An aluminium table plate, 20 mm thick, must lie flat on a welded tube frame that is itself not flat. Design the support along each end of the frame.

- It sits on the end tube: 1,500 mm long, 80 mm wide, with 12 mm corner radii.
- Four lengthwise supports, 50 mm wide, stop 25 mm short of the tube's centre line. They lie at 236.7 and 710 mm to each side of the table's middle, and the plate's bearing must run on from them without a gap.
- Three countersunk M6 screws hold the plate here, at the middle and 473.3 mm to each side. They reach 8.3 mm below the plate and must not touch the tube.
- All supports are ground in one setting, parallel to the guide runners, with 0.5 mm to take off. That is enough because the frame is straightened first, and the supports are levelled on it to 0.2 mm on shims before they are welded.
- Load: a share of 400 kg of work.
- Yearly need: 120.

What matters is a narrow face that can be ground true after the frame is welded and relieved. A sawn S235 flat bar does that: 50 x 10 mm, ground to 9.5 mm.

The tube's flat top is 80 - 2 x 12 = 56 mm wide. A 50 mm bar lies fully on it, with room for the weld at the corners, and its edge meets the lengthwise supports 25 mm from the centre line.

The length of 1,470 mm reaches 735 mm to each side, which is the outer edge of the outermost supports. The bearing therefore closes into a full frame under the plate.

Three M6 threads go right through. The screws stand 8.3 mm deep in 9.5 mm of steel, so they use nearly all of the thread and stop 1.2 mm above the tube. That keeps the tube's top free of holes, and no chips or grinding water get in there.

CAD program (CadQuery, mm):

```python
"""Table end pad."""

import cadquery as cq

GRIND = 0.5
PAD_T, PAD_FLAT = 10 - GRIND, 50
TABLE_W = 1500
TABLE_TUBE_W = 80
BAY_W = (TABLE_W - TABLE_TUBE_W) / 3
BAY_XS = [k * BAY_W for k in (-1, 0, 1)]

length = 3 * BAY_W + PAD_FLAT
screws = BAY_XS

pad = (
    cq.Workplane("XY")
    .rect(length, PAD_FLAT)
    .extrude(PAD_T)
    .faces(">Z")
    .workplane(origin=(0, 0, PAD_T))
    .pushPoints([(x, 0) for x in screws])
    .hole(6)
)

result = pad
```
